The right elevon steers a flying wing drone and swings 20° up and down, at up to 25 m/s. It fills the gap in the wing's rear edge from 210 to 530 mm outboard of the centre line. Its hinge axis is swept 14° and lies 1.5 mm above the chord plane; behind it the wing's outline leaves a chord of 48 mm at the inner end and 33 mm at the outer. The fixed wing ends 2.9 mm ahead of the axis. A 2 mm carbon pin, bonded to the elevon, turns in three eyes on the wing, 4.6 mm in diameter and 6 mm wide, at 22, 156 and 290 mm along the axis from its inner end. At 46 mm a control horn of 1.5 mm sheet with a foot that ends 20 mm behind the axis is bonded in from below. The air's moment reaches 0.1 N m. We build 1,500 a year.

An elevon sits far behind the balance point and must be light, so it is solid moulded foam under a thin glass skin, with the same section as the wing ahead of it. Its trailing edge is 3 mm thick, the thinnest that the foam fills.

Bare foam would be too soft in twist. Beyond the horn the air's moment averages 38 N mm over 282 mm, and foam with a shear modulus of about 4 MPa resists, together with the pin, with some 27,000 N mm². So at 0.1 N m the outer end would lag by 38 x 282 / 27,000 = 0.4 rad, or 23°, more than the 20° it should swing. Its upper and lower faces therefore have a skin of 50 g/m² glass cloth in epoxy, laid at 45°, led round the trailing edge and cut out for the eyes and the horn. The skin is open at the front, so there the first 12 mm of foam, 10 mm high, must close the box. Midway along, this box encloses 200 mm², with 66 mm of skin round it, 0.06 mm thick and with a shear modulus of about 6,000 MPa. That gives 4 x 200² / (10 / (12 x 4) + 66 / (0.06 x 6,000)), or some 400,000 N mm², and the outer end lags by 38 x 282 / 400,000 = 0.027 rad, or 1.5°. The skin adds about 3 g. On both elevons, 206 mm behind the balance point of a 1,600 g aircraft, that moves this point back by 6 x 206 / 1,600 = 0.8 mm.

The pin lies in a rounded corner under the upper lip, open from below and in front, so it can be laid in and glued along its length. The lip reaches 1.5 mm ahead of the axis and leaves a 1.4 mm gap to the wing. From 2.8 mm above the axis it leans back by 21°, otherwise nearly its whole length would strike the wing before 20° of up travel, most of it from about 16°.

Three notches clear the eyes. The middle one leaves 0.2 mm on each side and alone locates the elevon along the hinge; the outer two leave 0.8 mm, so scatter in the foam cannot jam it. Each end stands 1 mm clear of its neighbour. A slot 1.6 mm wide takes the horn's foot, which spreads the rod's push over the foam.

The model, in build123d:

```python
"""Right elevon, where it sits in the aircraft: x along the span from the centre line, the right side at -x; y aft from the nose tip; z up from the chord plane. It is drawn as the left one and mirrored. This is the foam; its glass skin, 0.06 mm thick, is not drawn."""

import math
from bisect import bisect
from functools import cache
from build123d import *

SHEET = 1.52
GLUE = 0.1  # bond line
SPAN = 1100
TIP_X = 530
LEADING = [(-24, 47), (0, 38), (24, 47), (48, 66), (99, 111), (160, 162), (222, 208), (TIP_X, 438)]
TRAILING = [(0, 500), (28, 500), (40, 493), (60, 482), (90, 470), (130, 461), (170, 459), (210, 463), (250, 471), (TIP_X, 528)]
THICKNESS = [(-50, 42), (0, 44), (50, 42), (90, 37), (210, 27), (TIP_X, 11)]
WASHOUT = [(0, 0), (160, 0), (TIP_X, 2)]  # degrees
CAMBER, REFLEX_AT, TWIST_AT = 0.011, 0.8, 0.45  # shares of the chord
TRAILING_T = 3  # the thinnest edge that foam fills
SEAM = 0.6  # gap at wing joints and hatch
ROOT_AT, ROOT_TOE = (99, 111), 6.5  # the wing joint starts at the leading edge and closes in going aft
LINE_W, LINE_DEEP = 1, 0.6  # panel lines
ELEVON_LINE_X = 516
ELEVON_X, HINGE_Y, HINGE_Z, HINGE_SWEEP = 210, 415, 1.5, 14
ELEVON_END_GAP = 1
ELEVON_LIP = 1.5
LIP_KNEE, LIP_BEVEL = 2.8, 21  # from this height over the pin the lip leans back by the elevon's whole travel
HINGE_PIN_D = 2
HINGES_W = (22, 156, 290)
EYE_D = 4.6
EYE_W = 6
EYE_PLAY = (0.8, 0.2, 0.8)
SERVO_W = 32
ARM_FACE = 15
HORN_FOOT = 20
HORN_W = SERVO_W + ARM_FACE - SHEET / 2


def upright(origin, turn):
    """An upright plane with u aft, v up and w outboard, turned about z."""
    c, s = math.cos(math.radians(turn)), math.sin(math.radians(turn))
    return Plane(origin, x_dir=(-s, c, 0), z_dir=(c, s, 0))


ROOT = upright((*ROOT_AT, 0), ROOT_TOE)
HINGE = upright((ELEVON_X, HINGE_Y, HINGE_Z), HINGE_SWEEP)


def curve(rows, at):
    """The value at a place on a smooth curve through rows of (place, value), which never overshoots them."""
    steps = [b[0] - a[0] for a, b in zip(rows, rows[1:])]
    rates = [(b[1] - a[1]) / h for a, b, h in zip(rows, rows[1:], steps)]
    slopes = [rates[0], *(2 * p * q / (p + q) if p * q > 0 else 0 for p, q in zip(rates, rates[1:])), rates[-1]]
    k = min(max(bisect([r[0] for r in rows], at) - 1, 0), len(steps) - 1)
    t, h = (at - rows[k][0]) / steps[k], steps[k]
    return (1 + 2 * t) * (1 - t) ** 2 * rows[k][1] + t * (1 - t) ** 2 * h * slopes[k] + t * t * (3 - 2 * t) * rows[k + 1][1] + t * t * (t - 1) * h * slopes[k + 1]


def spaced(first, last, count):
    return [first + (last - first) * k / (count - 1) for k in range(count)]


def crowded(first, last, count):
    """Stations that lie closer toward both ends."""
    return [first + (last - first) * (0.03 * s + 0.97 * math.sin(s * math.pi / 2) ** 2) for s in spaced(0, 1, count)]


def hinge_y(x):
    return HINGE_Y + (x - ELEVON_X) * math.tan(math.radians(HINGE_SWEEP))


def foil(x, y, side):
    """Height of the reflexed wing section above (side 1) or below (side -1) the chord plane."""
    nose = curve(LEADING, abs(x))
    chord = curve(TRAILING, abs(x)) - nose
    s = min(max((y - nose) / chord, 0), 1)
    half = 5 * curve(THICKNESS, abs(x)) * (0.2969 * s**0.5 - 0.126 * s - 0.3516 * s**2 + 0.2843 * s**3 - 0.1036 * s**4) + TRAILING_T / 2 * s  # NACA four-digit thickness
    camber = CAMBER * chord * 9 * s * (1 - s) * (REFLEX_AT - s)
    twist = math.radians(curve(WASHOUT, abs(x))) * (s - TWIST_AT) * chord
    return camber + twist + side * half


def spline(points):
    return Edge.make_spline([Vector(p) for p in points], parameters=list(range(len(points))))


def closed(points, *corners):
    """A spline through the points, led back to its start by straight lines over the corners."""
    way = [points[-1], *corners, points[0]]
    return Wire([spline(points), *(Edge.make_line(a, b) for a, b in zip(way, way[1:]))])


def wing_section(x, grow=0):
    nose, tail = curve(LEADING, x), curve(TRAILING, x)
    run = [nose + (tail - nose) * (1 - math.cos(t)) for t in spaced(0, math.pi / 2, 13)]
    upper, lower = ([(x, y + grow * (2 * (y - nose) / (tail - nose) - 1), foil(x, y, side) + side * grow) for y in run[1:]] for side in (1, -1))
    return closed([*reversed(upper), (x, nose - grow, foil(x, nose, 1)), *lower])


@cache
def wing_skin():
    """The left wing with its elevon, from the wing joint to the winglet."""
    with BuildPart() as wing:
        add(Solid.make_loft([wing_section(x) for x in spaced(50, TIP_X, 28)]))
        split(bisect_by=ROOT.offset(SEAM / 2))
    return wing.part


def panel_line(start, end, height, step=9):
    """A V-groove that follows the upper skin from start to end; those along the chord are a little finer."""
    deep = LINE_DEEP * (0.8 if start[0] == end[0] else 1)
    side = (Vector(end) - Vector(start)).normalized().rotate(Axis.Z, 90) * LINE_W
    count = max(round(math.dist(start, end) / step), 8)
    shares = crowded(0, 1, 2 * count) if start[1] < curve(LEADING, abs(start[0])) + 1 else spaced(0, 1, count)  # closer where it runs round the leading edge
    spots = [Vector(p.X, p.Y, height(p.X, p.Y, 1)) for p in (Vector(start) + (Vector(end) - Vector(start)) * s for s in shares)]
    return Solid.make_loft([Wire.make_polygon([p - (0, 0, deep), p + side + (0, 0, LINE_DEEP), p - side + (0, 0, LINE_DEEP)]) for p in spots])


def plan(*outlines, both_sides=False):
    with BuildSketch() as drawn:
        for points in outlines:
            add(Face(Wire.make_polygon(points if sum(a[0] * b[1] - b[0] * a[1] for a, b in zip(points, points[1:] + points[:1])) > 0 else points[::-1])))
        if both_sides:
            mirror(about=Plane.YZ)
    return drawn.sketch


@cache
def make_left_elevon():
    ends = (ELEVON_X + ELEVON_END_GAP, TIP_X - ELEVON_END_GAP)
    seat = HINGE_PIN_D / 2 + GLUE / 4
    with BuildPart() as elevon:
        add(wing_skin())
        with BuildSketch():
            add(plan([(x, hinge_y(x) - ELEVON_LIP / math.cos(math.radians(HINGE_SWEEP))) for x in ends] + [(x, 560) for x in ends[::-1]]))
        extrude(amount=20, both=True, mode=Mode.INTERSECT)
        with BuildSketch(HINGE.offset(-10)) as rebate:  # the hinge pin lies under the upper lip
            with Locations((seat, seat)):
                Rectangle(10, 12, align=Align.MAX)
            fillet(rebate.vertices().sort_by_distance((seat, seat, 0))[0], seat)
            with Locations(Pos(-ELEVON_LIP, LIP_KNEE) * Rot(0, 0, -LIP_BEVEL)):
                Rectangle(4, 8, align=(Align.MAX, Align.CENTER))
        extrude(amount=SPAN / 2, mode=Mode.SUBTRACT)
        for w, play in zip(HINGES_W, EYE_PLAY):
            with Locations(HINGE.location * Pos(0, 0, w)):
                Box(EYE_D + 1.4, 20, EYE_W + 2 * play, mode=Mode.SUBTRACT)
        with Locations(HINGE.location * Pos(0, 0.5 + GLUE / 2, HORN_W)):
            Box(2 * HORN_FOOT + GLUE, 12, SHEET + GLUE, align=(Align.CENTER, Align.MAX, Align.CENTER), mode=Mode.SUBTRACT)
        add(panel_line((ELEVON_LINE_X, hinge_y(ELEVON_LINE_X) - 3), (ELEVON_LINE_X, curve(TRAILING, ELEVON_LINE_X) + 1), foil), mode=Mode.SUBTRACT)
    return elevon.part


piece = make_left_elevon()

with BuildPart() as twin:
    add(piece)
    mirror(about=Plane.YZ, mode=Mode.REPLACE)

result = twin.part
```
